- Back of a toy robot's head; it closes the head round the neck and must let a stroking hand be felt.
- Datum: head centre on the seam; up and backward positive.
- Front shell: 281 x 218 mm outline, top and bottom arched at 305 radius, corners 50. A tongue 0.9 thick, 1.2 in from the outside, reaches 2.5 past the seam. Bosses end at the seam at (±112, ±56) and (0, 66).
- Neck: ABS, hollow, 50 wide, enters from below; its back ends at -85.5. At (±15, -94) its back wall, 12.6 behind the seam, has 10.5 holes; its front wall's inner face, 9.1 ahead of the seam, has 3.5 holes, with bosses of the front shell beyond.
- A touch foil, 80 x 80, sits inside, centred at -10. A contact spring reaches 27.8 behind the seam when free and needs about 4 mm of squeeze.
- Posing the head bends the neck joint with 1.1 N m.
- 20,000 a year, orange, no paint.

The foil must sense through the shell, so it has to be plastic: ABS, 2.2 mm thick and coloured right through. A depth of 26 mm puts the inside where the contact spring is squeezed by 4 mm, and a 22 mm edge radius makes the back comfortable to stroke.

Round the seam the wall is thinned to about 1 mm over 2.7 mm, to take the front shell's tongue. Five 9.6 mm tubes run to the seam with the screw heads sunk inside them, each braced by four 1.3 mm gussets.

Two more tubes pass through the neck's back wall and press on the inside of its front wall, 9.1 mm ahead of the seam, so the screws clamp the neck to the front shell. They shouldn't take the bending as well. Two ribs, 1.6 mm thick, bear on the back of the neck in line with its side walls. They meet it over 19 mm, from the head's underside to the neck's top, and there 1.1 N m makes about 58 N.

The model, in build123d:

```python
"""Head rear. Y is up and Z backward from the head's centre on the seam; DOME_CENTRE, HEAD_HEIGHT and the neck screws' height are above the floor."""

import math
from functools import cache
from build123d import *

WALL = 2.2
RIB = 1.3
DRAFT = 1.0  # degrees
RIB_DRAFT = 0.6  # degrees, on ribs, bosses and bores
LAP, LAP_T, PLAY = 2.5, 1.0, 0.15  # lap joint between shells: height, thickness, clearance
FAR = 150
CLEAR = 3.2
WELL = 6.4
TUBE = 9.6
SEAT = 2.0
TORSO_R = 97
DOME_CENTRE = 186
NECK_W = 50
NECK_DEPTH = 24
NECK_WALL = 2.4
NECK_LEAN = 5
SHUTTER_R = TORSO_R - WALL - 0.5
NECK_SCREWS = (15, 297)  # across, height
NECK_RIB_T = 1.6  # the head's ribs on the neck
HEAD_HEIGHT = 391
HEAD_Y = 9  # its seam lies behind the torso's axis, which sets the tablet's weight over it
HEAD_W, HEAD_H, HEAD_ARCH, HEAD_CORNER = 281, 218, 305, 50
HEAD_FRONT, HEAD_EDGE = 25, 7  # depth and edge radius
HEAD_REAR, HEAD_CROWN = 26, 22  # depth and edge radius
HEAD_SCREWS = [(-112, -56), (112, -56), (-112, 56), (112, 56), (0, 66)]
HEAD_GUSSET = (50, 12)  # length across a tube, and depth
TABLET_H = 160


def slope(degrees):
    return math.tan(math.radians(degrees))


def both(places):
    """Each place and its mirror image across X."""
    return [(side * x, *rest) for x, *rest in places for side in (1, -1)]


class Post(BasePartObject):
    """A boss, pin or hole along Z: d across at z0, and wider by the draft toward z1."""

    def __init__(self, d, z0, z1, draft=RIB_DRAFT, mode=Mode.ADD):
        high, plane = abs(z1 - z0), Plane((0, 0, z0), x_dir=(1, 0, 0), z_dir=(0, 0, z1 - z0))
        super().__init__(Solid.make_cone(d / 2, d / 2 + high * slope(draft), high, plane) if draft else Solid.make_cylinder(d / 2, high, plane), mode=mode)


class Slab(BasePartObject):
    """A rib, pad or pocket along Z: w x h with round corners at z0, and larger by the draft toward z1."""

    def __init__(self, w, h, z0, z1, corner=0, draft=RIB_DRAFT, mode=Mode.ADD):
        ends = []
        for z, more in ((z0, 0), (z1, abs(z1 - z0) * slope(draft))):
            face = Face.make_rect(w + 2 * more, h + 2 * more, Plane.XY.offset(z))
            ends.append((face.fillet_2d(corner + more, face.vertices()) if corner else face).outer_wire())
        super().__init__(Solid.make_loft(ends, ruled=True), mode=mode)


def screw_tubes(places, end, inside, tube=TUBE):
    """Tubes that stand from a shell's wall down to z = end; screw_wells hollows them."""
    with BuildPart() as tubes:
        with Locations(*places):
            Post(tube, end, FAR)
        add(inside, mode=Mode.INTERSECT)
    return tubes.part


def screw_wells(places, end, well=WELL, clear=CLEAR):
    with BuildPart() as wells:
        with Locations(*places):
            Post(well, end + SEAT, FAR)
            Post(clear, end - 1, end + SEAT + 1, 0)
    return wells.part


def neck_face(height, side, inner=False):
    """How far from the head's seam the neck's front (side -1) or back (side 1) lies at that height."""
    foot = Vector(0, side * (NECK_DEPTH / 2 - inner * NECK_WALL), SHUTTER_R).rotate(Axis.X, -NECK_LEAN)
    return side * (foot.Y + (height - DOME_CENTRE - foot.Z) * slope(NECK_LEAN + side * (RIB_DRAFT if inner else -RIB_DRAFT)) - HEAD_Y)


def head_ring(inset, z):
    """Arched top and bottom, straight sides, round corners."""
    across, arch = HEAD_W / 2 - HEAD_CORNER, HEAD_ARCH - HEAD_CORNER
    up, r = HEAD_H / 2 - HEAD_ARCH + math.sqrt(arch ** 2 - across ** 2), HEAD_CORNER - inset
    join = math.acos(across / arch)
    edges = []
    for y in (1, -1):
        at = lambda x, turn: Vector(x * (across + r * math.cos(turn)), y * (up + r * math.sin(turn)), z)
        edges += [Edge.make_three_point_arc(at(x, 0), at(x, join / 2), at(x, join)) for x in (1, -1)]
        edges += [Edge.make_three_point_arc(at(1, join), (0, y * (HEAD_H / 2 - inset), z), at(-1, join)), Edge.make_line((y * (across + r), -up, z), (y * (across + r), up, z))]
    return Wire.combine(edges)[0]


def head_band(inset, z0, z1, draft=DRAFT):
    return Solid.make_loft([head_ring(inset, z0), head_ring(inset + abs(z1 - z0) * slope(draft), z1)], ruled=True)


@cache
def head_body(front, inset):
    depth, edge = (HEAD_FRONT, HEAD_EDGE) if front else (HEAD_REAR, HEAD_CROWN)
    with BuildPart() as body:
        add(head_band(inset, 0, depth - inset))
        fillet(body.edges().group_by(Axis.Z)[-1], edge - inset)
    return body.part


def neck_notch(front):
    """A shell's part of the opening in the head's underside."""
    under = HEAD_HEIGHT - HEAD_H / 2
    with BuildPart() as notch:
        with Locations((0, -HEAD_H / 2)):
            Slab(NECK_W + 0.8, 20, (neck_face(under, -1) if front else neck_face(under + 2 * WALL, 1)) + 0.05, -5)
    return notch.part


def short_of(depth):
    """All that lies nearer to the seam than a face of the neck, whose depth is given for each height."""
    heights = (HEAD_HEIGHT - HEAD_H / 2 - 1, HEAD_HEIGHT - TABLET_H / 2)
    with BuildPart() as space:
        with BuildSketch(Plane.YZ):
            Polygon(*[(h - HEAD_HEIGHT, -FAR) for h in heights], *[(h - HEAD_HEIGHT, depth(h)) for h in heights[::-1]], align=None)
        extrude(amount=NECK_W, both=True)
    return space.part


def neck_screws():
    return both([(NECK_SCREWS[0], NECK_SCREWS[1] - HEAD_HEIGHT)])


def neck_ribs(front):
    """Two ribs that bear on the neck's side walls from the head's underside up, so that its screws carry no bending."""
    low, high = -HEAD_H / 2, -TABLET_H / 2 - WALL / 2
    with BuildPart() as ribs:
        with Locations(*both([((NECK_W - NECK_WALL) / 2, (low + high) / 2)])):
            Slab(NECK_RIB_T, high - low, NECK_DEPTH / 3, HEAD_REAR)
        add(short_of(lambda height: neck_face(height, -1 if front else 1) + 0.05), mode=Mode.SUBTRACT)
        add(head_body(front, WALL / 2), mode=Mode.INTERSECT)
    return ribs.part


neck_wall = -neck_face(NECK_SCREWS[1], -1, True)
with BuildPart() as shell:
    add(head_body(False, 0))
    add(head_body(False, WALL), mode=Mode.SUBTRACT)
    add(head_band(WALL - LAP_T - PLAY, -1, LAP + 0.2, 0), mode=Mode.SUBTRACT)
    add(neck_ribs(False))
    add(neck_notch(False), mode=Mode.SUBTRACT)
    add(screw_tubes(HEAD_SCREWS, 0, head_body(False, WALL / 2)))
    with BuildPart():  # four gussets at each tube
        with Locations(*HEAD_SCREWS):
            Slab(HEAD_GUSSET[0], RIB, HEAD_REAR - HEAD_GUSSET[1], HEAD_REAR)
            Slab(RIB, HEAD_GUSSET[0], HEAD_REAR - HEAD_GUSSET[1], HEAD_REAR)
        add(head_body(False, WALL / 2), mode=Mode.INTERSECT)
    add(screw_wells(HEAD_SCREWS, 0), mode=Mode.SUBTRACT)
    add(screw_tubes(neck_screws(), 0, head_body(False, WALL / 2)))
    with BuildPart():  # on through the neck, to the inside of its front wall
        with Locations(*neck_screws()):
            Post(TUBE, 0, neck_wall - 1, -RIB_DRAFT)
        add(short_of(lambda height: -neck_face(height, -1, True)), mode=Mode.SUBTRACT)
    add(screw_wells(neck_screws(), neck_wall, WELL - 0.2), mode=Mode.SUBTRACT)

result = shell.part
```
